- The small blade of a two-blade pocket knife, for fine cuts; edge at least 35 mm.
- Datum: pivot centre, blade closed, x toward the handle's tail, y out of the handle.
- Turns 175° on a 2.96 mm pin in a well 2.3 mm wide.
- A spring finger presses from below. Its face is level at y = −4.2 up to x = 19, then climbs to y = −1.7 at x = 45. The blade must rest on it at three places: shut, half open and open.
- Open, the blade stops on the finger's end, 4.1 mm from the pivot and 2° off square.
- The handle's rim is at y = 6.9 near x = 59; the point stays below it.
- The larger blade lies alongside, on the +z side. Its nail nick, centred at x = 38, faces this blade and starts at y = 9.5; leave it free.
- Opened by thumbnail, on the side away from the larger blade.
- Allow a 100 N cut. Food, sweat, hand washing.
- 20,000 a year.

Two neighbours shape this blade: the rim hides its point, and the larger blade's nick caps its spine. The spine crests at y = 9.9 near x = 25 and has dropped to 9.1 at x = 38, so a thumbnail can reach the other nick. The point lies at (59, 4.5), about 2.4 mm under the rim.

The edge runs straight, then curves up to the point, which suits fine cuts. It is about 39 mm long and ground at 18° a side.

The tang has three flats about 4.2 mm from the pivot, with R1 corners between them. A square shoulder meets the finger's end. Closed, only the heel and a kick at x = 17 touch the spring, and the edge clears it by more than 2 mm.

The nick is about 11 mm long and 30 mm from the pivot, clear of the rim.

I blank it from 420 stainless strip, 2.26 mm thick when finished, for 0.04 mm of side play. Bore, nick and cam are cut before hardening to 55 HRC; edge and working faces are ground after.

CAD program (OpenSCAD, mm):

```openscad
// Pen blade.

$fn = 96;
eps = 0.01;

SPRING_T = 2.3;
PIVOT_D = 3;
SIDE_PLAY = 0.04;  // of each tang and spring finger between its liners
BLADE_T = SPRING_T - SIDE_PLAY;
SWING = 175;
OVERDRIVE = 2;  // the spring would turn the blade this much further, so it holds it on its stop
TANG = 4.2;  // height of the cam closed, half open and open
TANG_R = 1;  // its corners
SHOULDER_X = 4.1;  // square to the open face, so one wheel grinds both
SHOULDER_H = 7.9;
SHOULDER_R = 0.5;
KICK_X = 17;  // far out, where the spring is stiff enough to stop a squeezed blade
KICK_R = 1.2;
FOOT = 0.8;  // closed, the spring touches only heel and kick
HOLLOW = 0.4;
OPEN_LEAN = 180 - SWING - OVERDRIVE;
OPEN_FACE = TANG - (TANG - TANG_R) * tan(OVERDRIVE);
SPINE_SLOPE = 7;
PEN_SPINE_L = 8;
PEN_SPINE = [40, 8.8];
NOTCH_R = 1.2;  // sharpening notch, which keeps the stone off the kick
EDGE_START = [KICK_X + KICK_R + NOTCH_R, -1.3];
PEN_EDGE = [[42, 0.7], [59, 4.5]];
GRIND_ANGLE = 4.8;  // the flat grind runs out past spine and point
GRIND_H = 16;
RUN_OUT = 6;
EDGE_ANGLE = 18;  // a side
EDGE_W = 0.5;
EDGE_STOCK = 0.1;  // what sharpening takes off
PEN_NICK = [[29, 8.9], 0];
NICK_R = 10;
NICK_DEPTH = 0.9;
NICK_RAMP = 20;

function along(angle, length) = length * [cos(angle), sin(angle)];
function bearing(a, b) = atan2(b.y - a.y, b.x - a.x);

// Angle from a heading at a to the chord from a to b, half of what the tangent arc turns
function half_turn(a, heading, b) = (bearing(a, b) - heading + 540) % 360 - 180;

// Points after a on the arc that leaves a with a heading and ends at b
function tangent_arc(a, heading, b) =
    let (turn = half_turn(a, heading, b), steps = $fn / 2)
    [for (i = [1:steps])
        let (t = turn * i / steps)
        a + along(heading + t, norm(b - a) * sin(t) / sin(turn))];

// Points of the fillet at a corner between a and b
function fillet(a, corner, b, r) =
    let (
        into = bearing(a, corner),
        out = bearing(corner, b),
        setback = r * abs(tan((out - into) / 2)),
        start = corner - along(into, setback)
    )
    concat([start], tangent_arc(start, into, corner + along(out, setback)));

// Tang, kick, notch, edge, spine and shoulder
root = along(OPEN_LEAN, SHOULDER_X) + along(OPEN_LEAN + 90, OPEN_FACE);
shoulder = along(OPEN_LEAN, SHOULDER_X) + along(OPEN_LEAN + 90, SHOULDER_H);
corner = [-TANG, root.y - (root.x + TANG) * tan(OPEN_LEAN)];
heel = [TANG_R - TANG + FOOT, -TANG];
heel_corner = [-TANG, -TANG];
spine_start = shoulder + along(SPINE_SLOPE, PEN_SPINE_L);
spine_heading = SPINE_SLOPE + 2 * half_turn(spine_start, SPINE_SLOPE, PEN_SPINE);
edge_heading = bearing(EDGE_START, PEN_EDGE[0]);
belly_turn = 2 * half_turn(PEN_EDGE[0], edge_heading, PEN_EDGE[1]);
belly_r = norm(PEN_EDGE[1] - PEN_EDGE[0]) / (2 * sin(belly_turn / 2));
point_heading = edge_heading + belly_turn;
notch_end = EDGE_START + along(edge_heading, NOTCH_R);
kick_top = [KICK_X + KICK_R, KICK_R - TANG];
kick_foot = [KICK_X - FOOT, -TANG];
hollow_lean = 2 * atan(2 * HOLLOW / (kick_foot.x - heel.x));

module blade() {
    linear_extrude(BLADE_T, center = true)
        difference() {
            polygon(concat(
                [shoulder, spine_start],
                tangent_arc(spine_start, SPINE_SLOPE, PEN_SPINE),
                tangent_arc(PEN_SPINE, spine_heading, PEN_EDGE[1]),
                tangent_arc(PEN_EDGE[1], point_heading + 180, PEN_EDGE[0]),
                [notch_end],
                tangent_arc(notch_end, edge_heading + 90, EDGE_START - [NOTCH_R, 0]),
                [kick_top],
                tangent_arc(kick_top, -90, [KICK_X, -TANG]),
                [kick_foot],
                tangent_arc(kick_foot, 180 - hollow_lean, heel),
                fillet(heel, heel_corner, corner, TANG_R),
                fillet(heel_corner, corner, root, TANG_R),
                fillet(corner, root, shoulder, SHOULDER_R)
            ));
            circle(d = PIVOT_D);
        }
}

// The ramp of a nail nick in the blade's underside, from its deepest point; y runs toward the edge
module nick() {
    crown = PEN_NICK[0];
    slope = PEN_NICK[1];
    translate([crown.x, crown.y, NICK_DEPTH - BLADE_T / 2])
        rotate([180 + NICK_RAMP, 0, slope])
            translate([0, NICK_R, 0])
                cylinder(r = NICK_R, h = BLADE_T, $fn = 192);
}

// Section of the grind: x runs from the edge toward the spine, y across the blade
module grind_section() {
    behind_edge = [EDGE_STOCK + EDGE_W, EDGE_W * tan(EDGE_ANGLE)];
    past_spine = behind_edge + along(GRIND_ANGLE, GRIND_H);
    side = [behind_edge, past_spine, [-EDGE_W, BLADE_T]];
    polygon(concat(
        [[EDGE_STOCK, 0]],
        side,
        [for (i = [2:-1:0]) [side[i].x, -side[i].y]]
    ));
}

module straight_grind(start, heading, length) {
    translate(start)
        rotate([90, 0, heading + 90])
            linear_extrude(length)
                grind_section();
}

// What the wheel takes off both sides: the flat grind and the cutting edge
module bevels() {
    straight_grind(EDGE_START, edge_heading, norm(PEN_EDGE[0] - EDGE_START) + eps);
    translate(PEN_EDGE[0] + along(edge_heading + 90, belly_r))
        rotate([0, 0, edge_heading - 90])
            rotate_extrude(angle = belly_turn, $fn = 720)
                translate([belly_r, 0])
                    mirror([1, 0])
                        grind_section();
    straight_grind(PEN_EDGE[1] - along(point_heading, eps), point_heading, RUN_OUT + eps);
}

difference() {
    blade();
    nick();
    bevels();
}
```
